The breaker's handle shaft has to turn a lock shaft 202.4 mm away by the same 90 degrees. Both carry a crank with a 30 mm arm, and the arms stay parallel. At either end of the throw they stand 45 degrees off the line between the shafts. Please design the connecting piece, 2,000 a year.

On each arm sits a shoulder screw: shoulder 8 mm thick and 4 long, head 13 mm. Both shafts run on past the cranks through the plane in which the piece moves. One is 10 mm square, the other 12 mm round, and the piece swings past them.

If the lock is blocked and somebody forces the handle with 15 N m, the piece must hold. When switching off it pushes instead of pulling. A few degrees of lost motion do no harm. It works in a closed box at up to 50 °C and gets no maintenance.

Equal, parallel arms make a parallelogram, so a straight flat strap with its eyes 202.4 mm apart passes the 90 degrees on unchanged. I laser it from 3 mm S235 and zinc plate it. The shoulders are 4 mm long, so it stays free under the screw heads.

At the ends of the throw the force is greatest: 15 / (0.030 x sin 45°) = 0.7 kN. The weakest section is beside an eye: 700 / (9.7 x 3) = 24 MPa. In compression it would buckle only at about π² x 210,000 x 40.5 / 202² = 2 kN.

The strap is 18 mm wide. At the ends of the throw its middle line passes 21 mm from the shafts, which leaves about 5 mm to the square one's corners and 6 to the round one.

The eyes are 8.3 mm, cut by laser without drilling. Their play of 0.3 mm each costs at most 0.6 / 21, or 1.6 degrees.

CAD program (build123d, mm):

```python
"""Drive rod."""

from math import dist
from build123d import *

WIDTH = 700
HEIGHT = 400
THICK = 3
KNOB_X = -117
KNOB_Z = 241
STRAP_W = 18
SHOULDER = 8
SHOULDER_PLAY = 0.3
PITCH = 45
POLES = [KNOB_Z + k * PITCH for k in (-2, -1, 0, 1)]  # N, L1, L2, L3
LINK_RISE = 26
PLUG_Z = sum(POLES) / 4 - LINK_RISE
RAIL_SPAN = 240
LOCK_OUT = 20
LOCK_TOP, LOCK_LOW = (PLUG_Z + s * (RAIL_SPAN / 2 + LOCK_OUT) for s in (1, -1))
LOCKS = [(LOCK_LOW - WIDTH / 2, LOCK_TOP), (HEIGHT - LOCK_TOP - WIDTH / 2, LOCK_LOW)]  # the lock shafts; this rod drives the first
CRANK_OFF = 108
BELL = 120
RODS = [((KNOB_X, KNOB_Z), LOCKS[0], CRANK_OFF), (*LOCKS, CRANK_OFF + BELL)]  # the two shafts, and the angle of their arms at OFF


def holes(plane, d, places, reach=12):
    with BuildSketch(plane) as circles:
        with Locations(places):
            Circle(d / 2)
    extrude(circles.sketch, reach, both=True, mode=Mode.SUBTRACT)


length = dist(*RODS[0][:2])
width = STRAP_W
bore = SHOULDER + SHOULDER_PLAY

with BuildPart() as piece:
    with BuildSketch():
        with Locations((length / 2, 0)):
            SlotCenterToCenter(length, width)
    extrude(amount=THICK)
    holes(Plane.XY, bore, [(0, 0), (length, 0)])

result = piece.part
```
